Design the bracket that guides a robot joint's brake pin and carries its solenoid. One design serves three joint sizes; the figures are for the tightest.

Datum: the pin's axis on the end shield's top face; x points away from the joint's axis, which lies at x = -27.5, z up. The shield is aluminium, 6 mm thick, and can be threaded.
- Star wheel: z = 3.2 to 4.72, turning, reaches x = -3.
- Pin head: Ø14, moves between z = 0.4 and 5.2.
- Guide: steel bush 5 x 8 x 8, its lower end at z = 5.2.
- Solenoid: body Ø16, shoulder at z = 19, nose M10 x 0.75, 3.5 long.
- Circuit board: underside at z = 20, open around the solenoid.
- Encoder ring: reaches x = -7.5.
- Housing wall: 41 mm from the joint's axis.

Caught at full speed, the star's sloping flank pushes the head with 1.8 kN, level and 40° outward from y. 9,000 a year.

The bracket must stand behind the star yet hold the pin above it. That gives a constant side profile with an overhanging nose, so it is extruded in 6063-T6, sawn 24 mm wide and machined.

The foot starts at x = -1.5, 1.5 mm clear of the star's tips. The nose begins at z = 5.2, 0.48 mm over the star, and ends at x = -6.5, 1 mm from the encoder ring. The back lies at x = 11; its corners stay 0.7 mm inside the housing wall.

Bush seat and solenoid thread share one axis and one set-up, so the solenoid's rod meets the pin squarely. A Ø15 pocket below frees the pin's head.

Two M3 screws at x = 6.8, y = ±8 have sunk heads, with 11 mm of metal under them. Friction alone won't hold 1.8 kN. The screws then bear in shear, at up to 1,350 N each with the outward push and the twist included: 1,350 / 5.0 = 270 MPa. A stop test has to prove this.

The part in OpenSCAD (millimetres):

```openscad
// Brake block.

$fn = 96;
eps = 0.01;

CLEARANCE = 3.4;  // M3
COUNTERBORE = 6;  // M3
STAR_LIFT = 3.2;
STAR_CLEAR = 0.5;
PIN_D = 5;
PIN_STROKE = 2.5;
PIN_HEAD_D = 14;
PIN_HEAD = 2.3;
PIN_Z = STAR_LIFT - STAR_CLEAR - PIN_HEAD;  // the head's underside, pushed down
PIN_BUSH = [PIN_D, 8, 8];  // hardened drill bush, DIN 179

// from the pin
BLOCK_NOSE = 6.5;
BLOCK_HEEL = -1.5;
BLOCK_BACK = 11;
BLOCK_WIDTH = 24;
BLOCK_HEIGHT = 19;

BLOCK_UNDER = PIN_Z + PIN_HEAD + PIN_STROKE;
BLOCK_FLOOR = BLOCK_UNDER + PIN_BUSH[2];
HEAD_ROOM = PIN_HEAD_D + 1;
BLOCK_SCREWS = [[6.8, 8], [6.8, -8]];
BLOCK_GRIP = 11;
SOLENOID_THREAD = 10;

// Flat-ended or through holes down the -z of their place.
module bored(d, depth, above = 0) {
    translate([0, 0, above])
        mirror([0, 0, 1])
            cylinder(d = d, h = depth + above);
}

BLOCK_SECTION = [
    [BLOCK_HEEL, 0],
    [BLOCK_BACK, 0],
    [BLOCK_BACK, BLOCK_HEIGHT],
    [-BLOCK_NOSE, BLOCK_HEIGHT],
    [-BLOCK_NOSE, BLOCK_UNDER],
    [BLOCK_HEEL, BLOCK_UNDER]
];
SOLENOID_DRILL = 9.2;
SOLENOID_TAPPED = 4.65;

// Overhangs the star, and carries the pin's bush and the solenoid.
module brake_block() {
    difference() {
        rotate([90, 0, 0])
            linear_extrude(height = BLOCK_WIDTH, center = true)
                polygon(BLOCK_SECTION);

        translate([0, 0, BLOCK_HEIGHT]) {
            bored(PIN_BUSH[1], BLOCK_HEIGHT + eps, eps);
            bored(SOLENOID_DRILL, BLOCK_HEIGHT - BLOCK_FLOOR, eps);
            bored(SOLENOID_THREAD, SOLENOID_TAPPED, eps);
        }

        translate([0, 0, BLOCK_UNDER])
            bored(HEAD_ROOM, BLOCK_UNDER + eps);

        for (p = BLOCK_SCREWS)
            translate([p[0], p[1], BLOCK_HEIGHT]) {
                bored(CLEARANCE, BLOCK_HEIGHT + eps, eps);
                bored(COUNTERBORE, BLOCK_HEIGHT - BLOCK_GRIP, eps);
            }
    }
}

brake_block();
```
